This panel is the chest of a toy robot: it dresses the front of an open basket of rods. The datum lies midway between its two pegs, on the rod's front face; x runs across, y up.
- Pegs at (±20, 0) stand 4.5 mm out of the rod. Building-system holes fit them: 7.7 at the waist, mouth 8.4 x 0.6.
- A second rod crosses lower down, from y −45 to −35, with its front face in the same plane.
- Two eyes hang in front of the same plane as half rings, radius 25 about (±40, 25), and must clear the panel.
- Room: 80 wide, down to y −65, 25 forward.
- At least six more system holes on the 10 mm grid, for other builds.
- When the robot falls on its face, the panel may take about 5 N at rest.
- 30,000 a year in a bright colour.

The eyes shape the outline. The panel is 70 wide and 70 high, centred 20 below the pegs, and its upper edges slope from the sides to a narrow top. That edge passes 27 from each eye's centre, so 2 mm stay clear. The lower half mirrors the upper, which makes it usable either way up.

It is injection moulded in yellow ABS as a faceted skin 1.5 thick, with a ridge 19 forward that falls away to the sides. The facets stiffen it without ribs. In a fall the feet of the two lower tubes bear on the lower rod, so the load doesn't prise the panel off its pegs.

Nine tubes set through the skin are the system holes. Two take the pegs and seven are spare. Each is one grid step long, so the three under the ridge start 9.6 forward instead of running the full depth. Windows lie where the two mould halves can shut on each other, so the face needs no slides.

CAD program (CadQuery, mm):

```python
"""Front plate. The origin is the panel's centre, 20 below the brief's datum; z runs forward."""

import math
import cadquery as cq

DRAFT = 0.5  # degrees, on the walls along the mould's pull; the windows' low walls go without
LEAN, BORE_LEAN = math.tan(math.radians(DRAFT)), math.tan(math.radians(0.6))  # a peg hole has a little more
BOTH = (1, -1)
PITCH = 10
PLAY = 0.1  # the recess at a hole's mouth narrows by this much in diameter, down to its floor
HOLE, HOLE_TOP, MOUTH, MOUTH_DEEP = 7.7, 7.82, 8.4, 0.6  # a bore at its waist and just inside its rear mouth, and the recess at that mouth for a peg's collar
BOSS_D, WAIST = 9.8, 2.8  # a panel's boss, and where the mould's pins meet in it
SKIN = 1.5
FRONT_OUTLINE = [(4.5, -35), (35, -16.5), (35, 16.5), (4.5, 35)]
FRONT_RIDGE = [((0, 0, 19), (5, 0, 19), (0, 5, 19)), ((0, 12, 19), (5, 12, 19), (0, 35, 13.5)),
               ((5.5, 0, 19), (5.5, 5, 19), (20, 0, 9)), ((4.5, 35, 13.5), (5.5, 12, 19), (20, 25.5, 6))]
FRONT_WING = [((14, 0, 15), (14, 5, 15), (35, 0, 3)), ((14, 2.5, 15), (30, 19, 6), (14, 7.5, 12)), ((14, 0, 15), (14, 5, 15), (10, 0, 13))]
FRONT_RECESS = [((21, 0, 9), (21, 5, 9), (33, 0, 4)), ((18.5, 0, 12.4), (18.5, 5, 12.4), (21, 0, 9)),  # floor, inner wall and sides of the hollow in each wing
                *[((18.5, s * 3.5, 12.4), (31.5, s * 15.5, 5), (21, s * 4.5, 9)) for s in BOTH]]
FRONT_WINDOWS = [[(9, 24.5), (14, 22), (13, 15.5), (10, 15)], [(6, 2.2), (11, 5), (12.7, 3.4), (12.7, 0), (6, 0)]]
FRONT_TUBES = [(0, 0, 9.6), (0, 20, 9.6), (20, 20, 0), (30, 0, 0)]  # across, along, foot; one pitch long, mirrored both ways


def mirrored(half):
    return [*half, *[(-x, y) for x, y in half[::-1]]]


def hole_outline(waist):
    """Outline (radius, depth) of a peg hole from its mouth to its waist."""
    top = max(HOLE_TOP / 2, HOLE / 2 + BORE_LEAN * (waist - MOUTH_DEEP))
    return [(0, 0), (MOUTH / 2, 0), ((MOUTH - PLAY) / 2, MOUTH_DEEP), (top, MOUTH_DEEP), (HOLE / 2, waist)]


def open_socket(high):
    """A peg hole that opens out again, with draft, above its waist."""
    points = [*hole_outline(WAIST), (HOLE / 2 + BORE_LEAN * 0 + LEAN * 0 + BORE_LEAN * (high - WAIST), high), (0, high)]
    return cq.Workplane("XZ").polyline(points).close().revolve(360, (0, 0, 0), (0, 1, 0))


def flip(facets, across=True, along=False):
    """The facets with their mirror images."""
    signs = [(a, b) for a in BOTH[:1 + across] for b in BOTH[:1 + along]]
    return [tuple((a * x, b * y, z) for x, y, z in facet) for facet in facets for a, b in signs]


def roof(facets, wall):
    """The solid under all these facets, each let down by wall."""
    solid = cq.Workplane("XY", origin=(0, 0, -20)).box(140, 140, 50, centered=(True, True, False))
    done = []
    for facet in facets:
        a, b, c = [cq.Vector(*p) for p in facet]
        normal = (b - a).cross(c - a).normalized()
        normal = normal * math.copysign(1, normal.z)
        if not any((normal - n).Length < 1e-6 for n in done):
            above = cq.Workplane(cq.Plane(a - normal * wall, normal=normal)).rect(400, 400).extrude(200)
            solid = solid.cut(above)
            done.append(normal)
    return solid


def roofs(groups, wall=0):
    return cq.Workplane().newObject([roof(facets, wall).val() for facets in groups]).combine()


FRONT_WINGS = [[*flip(FRONT_WING, across=False, along=True), wall] for wall in FRONT_RECESS]
FRONT_ROOFS = [flip(FRONT_RIDGE, along=True), *[[tuple((s * x, y, z) for x, y, z in f) for f in wing] for wing in FRONT_WINGS for s in BOTH]]
FRONT_PLACES = sorted({(a * x, b * y, foot) for x, y, foot in FRONT_TUBES for a in BOTH for b in BOTH})


def at_places(shape):
    """A copy of the shape at the foot of every tube."""
    return cq.Workplane().newObject([shape.moved(cq.Location(cq.Vector(*place))) for place in FRONT_PLACES]).combine()


windows = [[(a * x, b * y) for x, y in w] for w in FRONT_WINDOWS for a in BOTH for b in BOTH]

tube_r = (BOSS_D + 0.15) / 2
tubes = at_places(cq.Solid.makeCone(tube_r + 1.6 * LEAN * PITCH, tube_r, PITCH)).cut(roofs(FRONT_ROOFS, SKIN * 2 / 3))

# The bosses, ending inside the skin.
bosses = at_places(cq.Solid.makeCone(BOSS_D / 2, BOSS_D / 2 + LEAN * PITCH, PITCH)).intersect(roofs(FRONT_ROOFS, SKIN / 3))

plate = (
    roofs(FRONT_ROOFS)
    .intersect(cq.Workplane("XY").polyline(mirrored(FRONT_OUTLINE)).close().extrude(25, taper=DRAFT))
    .cut(roofs(FRONT_ROOFS, SKIN))
)
for w in windows:
    plate = plate.cut(cq.Workplane("XY").polyline(w).close().extrude(25))
plate = plate.union(tubes).union(bosses).cut(at_places(open_socket(PITCH + 5).val()))

result = plate
```
